This is the ankle joint of a stage figure; six a year.

Datum: the ankle's centre, x sideways, y to the rear, z up.
- Foot: two hardened 12 x 30 mm pins along x, standing out 12 mm, turn in bushes whose flanges are 60.2 mm apart.
- Leg: a 12 mm pin along y passes through, between bush flanges 36.2 mm apart.
- Cradle beam: it lies against a face at y = -18, centred at z = -190 and 30 mm high, with two M8 screws at x = ±10 that reach 10 mm in.

On the way down the part passes an opening from x = -30 to 30 and y = -34 to 44, at z = -111 to -140, while it rocks ±5 degrees about x. Below z = -146 another piece moves behind it: stay in front of y = -4.

The beam brings up to 1,694 N along y and as much along x, both reversing. Indoors, some oil.

Two crossing axes and a long lever suggest one solid piece: a head 60 mm wide and 36 mm deep around the pins, and a shank 38 mm wide down to the beam. It clears the floor opening at full rock.

The neighbour behind leaves only 13 mm of depth at the lower end, from z = -138 down. That step is the weakest section. Fore and aft, 1,694 N x 52 mm on 38 x 13 mm gives 82 MPa; the sideways load adds 28 MPa. C45 steel holds pressed pins tightly, and would carry a smooth 110 MPa with a good margin. But a sharp inner corner at the step, at y = -5 and z = -138, would at least double both stresses, which makes 220 MPa or more, and milled C45 bears only about 200 MPa reversing: the part could crack there in time. So that corner has a radius of 5 mm, which a cutter with rounded corners leaves from the back. The peak is then about 1.3 x 110 = 143 MPa, and the radius ends at z = -143, above the neighbour.

The foot pins sit 18 mm deep in holes reamed to 11.97 mm. The leg's pin hole is reamed to 12 mm right through. The two M8 threads use the full 13 mm.

At this volume I mill it from bar, from front and back, and leave it bare, with a film of oil against rust. Nickel plate would narrow the holes, and can halve the reversing stress that the steel bears.

The model, in build123d:

```python
"""Ankle cross."""

import math
from functools import cache
from build123d import *

X, Y, Z = Vector(1, 0, 0), Vector(0, 1, 0), Vector(0, 0, 1)
BOTH = (1, -1)
PITCH = {2: 0.4, 2.5: 0.45, 3: 0.5, 4: 0.7, 5: 0.8, 6: 1, 8: 1.25, 10: 1.5}
CLEVIS = {8: 25, 10: 30, 12: 40}
TRUNNIONS = {5: (12, 7), 12: (30, 18)}  # hardened pins, ISO 8734: length, and how deep they are pressed in
PIN_PRESS = {5: 4.98, 12: 11.97}  # undersize reamers for the trunnions
LEAD_IN = 0.3
ANKLE_HALF = 30
BEAM_HALF = 18
SWAY_LEVER = 190
TAIL_FRONT = -4
CRADLE_H = 30
CRADLE_SCREWS = (-10, 10)


def rounded(corners):
    """A face from corners (u, v) or (u, v, radius)."""
    points, runs = [Vector(*c[:2]) for c in corners], []
    for k, (corner, p) in enumerate(zip(corners, points)):
        a, b = (points[k - 1] - p).normalized(), (points[(k + 1) % len(points)] - p).normalized()
        radius, half = corner[2] if len(corner) > 2 else 0, math.radians(a.get_angle(b)) / 2
        back = radius / math.tan(half)
        runs.append((p + a * back, p + (a + b).normalized() * (radius / math.sin(half) - radius), p + b * back) if radius else (p,))
    edges = []
    for run, following in zip(runs, runs[1:] + runs[:1]):
        edges += [Edge.make_three_point_arc(*run)] if len(run) == 3 else []
        edges += [Edge.make_line(run[-1], following[0])] if (run[-1] - following[0]).length > 1e-6 else []
    return Face(Wire(edges))


def symmetric(corners):
    """A face from its half at positive u."""
    return rounded([*corners, *((-c[0], *c[1:]) for c in reversed(corners))])


def block(u0, u1, v0, v1, radius=0):
    return rounded([(u0, v0, radius), (u1, v0, radius), (u1, v1, radius), (u0, v1, radius)])


def prism(axis, face, a, b):
    """A face drawn in (y, z), (x, z) or (x, y), drawn out along "x", "y" or "z" from a to b."""
    plane, way = {"x": (Plane.YZ, X), "y": (Plane.XZ, Y), "z": (Plane.XY, Z)}[axis]
    return Solid.extrude(Pos(way * a) * (plane * face), way * (b - a))


def pad(axis, face, a, b):
    add(prism(axis, face, a, b))


def cut(axis, face, a=-500, b=500):
    add(prism(axis, face, a, b), mode=Mode.SUBTRACT)


def turned(*profile):
    """A solid of revolution about z from corners (radius, z)."""
    return Solid.revolve(Plane.XZ * rounded(profile), 360, Axis.Z)


def spot(point, z=Z, x=None):
    return Plane(origin=point, z_dir=z, x_dir=x).location


def sink(kind, points, along, d, depth, pitch=0):
    """Holes that start at points and run along a direction. A seat is reamed, and has a flat floor."""
    core, deeper = {"tap": (d - pitch, 3 * pitch), "ream": (d - 0.1, 1), "seat": (d - 0.2, 0.5)}.get(kind, (d, 0))
    depth -= deeper * (kind == "seat")
    mouth = [(d / 2 + LEAD_IN, -0.5), (d / 2 + LEAD_IN, 0), (d / 2, LEAD_IN)] if kind in ("ream", "seat") and d >= 4 else [(d / 2, -0.5)]
    pilot = [(core / 2, depth), (core / 2, depth + deeper)] if deeper else []
    tool = turned((0, -0.5), *mouth, (d / 2, depth), *pilot, (0, depth + deeper + 0.3 * core * (kind not in ("flat", "seat"))))
    add([spot(p, along) * tool for p in points], mode=Mode.SUBTRACT)


def ream(points, along, d, depth):
    sink("ream", points, along, d, depth)


def tap(points, along, d, depth, pitch=None):
    sink("tap", points, along, d, depth, pitch or PITCH[d])


def pin_bore(at, axis, pin, width=None):
    """Reamed right through a hub, or through both lugs of a clevis."""
    width = width or CLEVIS[pin]
    ream([Vector(at) + axis * width / 2], -axis, pin, width)


@cache
def make_ankle_cross():
    with BuildPart() as cross:
        pad("y", symmetric([(19, -SWAY_LEVER - CRADLE_H / 2, 3), (19, -30, 12), (ANKLE_HALF, -13, 4), (ANKLE_HALF, 14, 4)]), -BEAM_HALF, BEAM_HALF)
        cut("x", block(TAIL_FRONT - 1, 40, -300, -SWAY_LEVER + 52, 5))  # room for the piece that moves behind the lower end; a sharp corner would crack
        for s in BOTH:
            ream([(s * ANKLE_HALF, 0, 0)], X * -s, PIN_PRESS[12], TRUNNIONS[12][1])
        pin_bore((0, 0, 0), Y, 12, 2 * BEAM_HALF)
        tap([(x, -BEAM_HALF, -SWAY_LEVER) for x in CRADLE_SCREWS], Y, 8, BEAM_HALF + TAIL_FRONT - 1)
    return cross.part


result = make_ankle_cross()
```
